Design the wheel body for a light toy car, 200,000 a year, running dry on indoor floors at about 86 rpm. Take its outer face as datum. A 2 mm steel axle ends flush there and carries a knurl, 2.06 mm over its crests, from 0.6 to 4.4 mm inboard; the wheel is pushed on by hand and must pass 59 mN m. The tyre is an 18 × 2.65 mm rubber O-ring that must sit centred 1.8 mm inboard and measure 26.6 mm outside. A nylon bearing, 4.8 mm across, has its end face 4.9 mm inboard, and the wheel locates the axle against it with about 0.2 mm of play. The edge of the chassis plate is 4.75 mm inboard, at a height that the rim passes.

The wheel has to grip a knurl, hold a stretched ring and rub on a bearing without oil. Acetal does all three, and moulding suits the volume.

The rim is 24 mm across and 3.6 mm wide, which leaves 1.15 mm to the chassis plate. Its round groove has a 22.1 mm floor, so the O-ring is stretched by about a fifth and stands 1.3 mm proud of the rim. Two slides form the groove.

A hub 4.6 mm across runs to 4.7 mm from the outer face, which leaves the 0.2 mm of play. Its 1.9 mm bore is 0.16 mm tight on the knurl's crests and opens at both ends.

The inner side is hollowed to keep the walls thin: 1.3 mm under the groove and about 1.2 mm in the web, stiffened by a cross of 0.9 mm ribs. Two small hollow bosses stand on one rib. The gate sits in a dish 0.1 mm deep, so its mark stays below the outer face.

The model, in CadQuery:

```python
"""Wheel. The smooth outer face lies on z = 0; hub, bosses and ribs look toward the car."""

import cadquery as cq

DRAFT = 1.0
TYRE_BORE, TYRE_CORD, TYRE_BITE = 21.8, 2.4, 0.3  # O-ring ISO 3601 18 x 2.65, as it sits: stretched by a fifth, and pressing into its groove
WHEEL_D, WHEEL_W, WHEEL_WEB, WHEEL_RIM_BORE = 24, 3.6, 1.3, 19.6
WHEEL_HUB_D, WHEEL_HUB_L, WHEEL_EDGE_R, WHEEL_DISH_D, WHEEL_DISH_DEPTH = 4.6, 4.7, 0.3, 18.5, 0.1
WHEEL_BOSS_R, WHEEL_BOSS_D, WHEEL_RIB, WHEEL_RIB_H = 5.2, 4, 0.9, 2.8
SHAFT_D = 2
PUSH_BORE = SHAFT_D - 0.1  # the usual bore of plastic gears for a 2 mm shaft; a fine straight knurl on the axle, 2.06 over its crests, takes the torque
LEAD_IN = 0.3


def turned(points):
    """Revolves an outline of (radius, z) about Z."""
    return cq.Workplane("XZ").polyline(points).close().revolve(360, (0, 0), (0, 1))


def push_bore(mouth, *rest):
    """The bore of a piece that is pushed on a shaft: a lead-in at z = mouth, then the (radius, z) of the rest."""
    r, way = PUSH_BORE / 2, 1 if rest[-1][1] > mouth else -1
    return turned([(0, mouth), (r + LEAD_IN / 2, mouth), (r, mouth + way * LEAD_IN), *rest, (0, rest[-1][1])])


bore = push_bore(WHEEL_HUB_L, (PUSH_BORE / 2, LEAD_IN), ((PUSH_BORE + LEAD_IN) / 2, 0))
dish = cq.Workplane("XY").circle(WHEEL_DISH_D / 2).extrude(WHEEL_DISH_DEPTH)
groove = (
    cq.Workplane("XZ")
    .moveTo((TYRE_BORE + TYRE_BITE + TYRE_CORD) / 2, WHEEL_W / 2)
    .circle(TYRE_CORD / 2)
    .revolve(360, (0, 0), (0, 1))
)
boss_centres = [(WHEEL_BOSS_R, 0), (-WHEEL_BOSS_R, 0)]

wheel = (
    cq.Workplane("XY")
    .circle(WHEEL_D / 2)
    .extrude(WHEEL_W)
    .faces("<Z")
    .edges()
    .fillet(WHEEL_EDGE_R)
    .cut(dish)
    .cut(groove)
)
wheel = wheel.cut(
    cq.Workplane("XY", origin=(0, 0, WHEEL_W)).circle(WHEEL_RIM_BORE / 2).extrude(WHEEL_WEB - WHEEL_W, taper=DRAFT)
)

web = cq.Workplane("XY", origin=(0, 0, WHEEL_WEB))
hub = web.circle(WHEEL_HUB_D / 2).extrude(WHEEL_HUB_L - WHEEL_WEB, taper=DRAFT)
bosses = web.pushPoints(boss_centres).circle(WHEEL_BOSS_D / 2).extrude(WHEEL_W - WHEEL_WEB, taper=DRAFT)
wheel = (
    wheel.union(hub)
    .union(bosses)
    .edges("%CIRCLE")
    .filter(lambda e: abs(e.Center().z - WHEEL_WEB) < 0.01)
    .fillet(0.4)
)

for size in ((WHEEL_RIM_BORE + 1, WHEEL_RIB), (WHEEL_RIB, WHEEL_RIM_BORE + 1)):
    wheel = wheel.union(web.rect(*size).extrude(WHEEL_RIB_H - WHEEL_WEB, taper=DRAFT))

sockets = (
    cq.Workplane("XY", origin=(0, 0, WHEEL_W))
    .pushPoints(boss_centres)
    .circle(SHAFT_D / 2)
    .extrude(WHEEL_WEB - WHEEL_W, taper=DRAFT)
)
result = wheel.cut(sockets).cut(bore)
```
